On a quadcopter's two clockwise rotors (seen from above), a nut clamps the propeller and closes the hub with a smooth nose. It bears on the flat top of a plastic hub about 13.4 mm across. An M5 × 0.8 left-hand stem stands 7.5 mm out of that face. Thrust of up to 14 N pushes the propeller against the nut, and drag of up to 0.2 N m works on the joint. Owners must be able to tighten and undo it at the field with no more than a thin steel pin. It spins at 6,000 rpm, so it has to run true. The yearly number is 3,000.

A nut that spins at 6,000 rpm wants its thread and its outside on one axis, so it is turned from 6061-T6 bar. The thread is left-hand to match the stem: drag on a clockwise propeller then tightens it.

The base is 12.5 mm across and covers nearly the whole hub face. The thread is 8.5 mm deep, 1 mm more than the stem stands out, so the nut seats on the hub before the stem bottoms. The tapping drill goes 1.5 mm further.

Above a short cylinder the side curves in to a rounded nose, 17.5 mm high in all. A 2 mm cross hole at 14 mm takes the pin; 3 mm of solid metal separates it from the drilled bore. The surface slopes there, so a 3 mm flat is cut on one side first and the drill starts square.

The model, in CadQuery:

```python
"""Left-hand spinner."""

import cadquery as cq

TAP_DRILL, TAP_PAST = {2: 1.6, 3: 2.5, 5: 4.2}, 1.5  # a blind hole is drilled so far past its thread
STEM_D = 5
SPINNER_D, SPINNER_H, SPINNER_THREAD, TOMMY_D, TOMMY_Z = 12.5, 17.5, 8.5, 2, 14
SPINNER_ARC, SPINNER_NOSE_R = ((SPINNER_D / 2, 4), (3, SPINNER_H - 1.5), 26), 3.8  # from, to, radius
TOMMY_SPOT_D, TOMMY_SPOT_X = 3, 3.2  # a spot face on one side, on which the drill starts square

start, end, radius = SPINNER_ARC
spinner = (
    cq.Workplane("XZ")
    .moveTo(0, SPINNER_H)
    .lineTo(0, 0)
    .lineTo(SPINNER_D / 2, 0)
    .lineTo(*start)
    .radiusArc(end, -radius)
    .radiusArc((0, SPINNER_H), -SPINNER_NOSE_R)
    .close()
    .revolve(360, (0, 0), (0, 1))
)
thread = cq.Workplane("XY").circle(STEM_D / 2).extrude(SPINNER_THREAD)
tap_hole = cq.Workplane("XY").circle(TAP_DRILL[STEM_D] / 2).extrude(SPINNER_THREAD + TAP_PAST)
tommy_hole = (
    cq.Workplane("YZ", origin=(0, 0, TOMMY_Z))
    .circle(TOMMY_D / 2)
    .extrude(SPINNER_D / 2, both=True)
)
tommy_spot = (
    cq.Workplane("YZ", origin=(TOMMY_SPOT_X, 0, TOMMY_Z))
    .circle(TOMMY_SPOT_D / 2)
    .extrude(SPINNER_D / 2)
)

result = spinner.cut(thread).cut(tap_hole).cut(tommy_hole).cut(tommy_spot)
```
